Solution runs from a burette's foot to a stopcock that hangs beside the supply bottle. This arm carries both the flow and the stopcock.

- Datum: the burette's axis, at the seam under its measuring tube; distances outward, then up.
- Upper seam: at 15.3 and 5.5 mm, falling outward at 32°.
- Lower seam: at 106.1 and −99.6 mm, pointing down and 3° outward.
- The side tubes at both seams are tooled to match this tube, up to 12 mm outside.
- The stopcock's centre is 28 mm beyond the lower seam and may be pushed sideways with 10 N.
- The bottle's lip, 51 mm across, is at −81 mm.
- Must drain fully. Silver nitrate and iodine, shielded from light.
- 2,000 a year.

Stiff, thick tube matters more here than a wide bore. The 10 N push acts 149 mm along the arm from its upper seam. With 11 mm outside and a 3 mm wall, the section modulus is 125 mm³ and the stress about 12 MPa, twist included. A 9 mm tube with the same 5 mm bore would nearly double it. Annealed glass should take that briefly, but its surface decides, so it has to be tested. A hard shove by a whole hand would probably break it.

One bend joins the two directions. The arm slopes down all the way, so nothing stays in it, and it passes high over the bottle's lip before it turns down. The bend has a 35 mm radius, a little over three diameters, which keeps the heavy wall from folding in the flame.

It is amber glass tube, bent in the flame and fused at both ends.

The model, in build123d:

```python
"""Delivery arm."""

from math import cos, radians, sin
from build123d import *

def step(start, length, angle):
    """The point that lies length from start, at an angle above the horizontal."""
    return start[0] + length * cos(radians(angle)), start[1] + length * sin(radians(angle))


ARM_D, ARM_BEND = 11, 35
ARM_WALL = 3
ARM_ROOT, ARM_RISE, ARM_STUB, ARM_REACH, ARM_DROP, JET_LEAN = (0, 15), 212, 18, 122, 50, 3
ARM_KNEE = step(ARM_ROOT, ARM_REACH, ARM_RISE)
ARM_PATH = [step(ARM_ROOT, ARM_STUB, ARM_RISE), ARM_KNEE, step(ARM_KNEE, -ARM_DROP, 90 - JET_LEAN)]
points = ARM_PATH
radius = ARM_BEND
d = ARM_D
wall = ARM_WALL

with BuildPart(mode=Mode.PRIVATE) as tube:
    with BuildLine(Plane.XZ) as path:
        FilletPolyline(*points, radius=radius)
    with BuildSketch(Plane(path.line @ 0, z_dir=path.line % 0)):
        Circle(d / 2)
        Circle(d / 2 - wall, mode=Mode.SUBTRACT)
    sweep(path=path.line)

result = tube.part
```
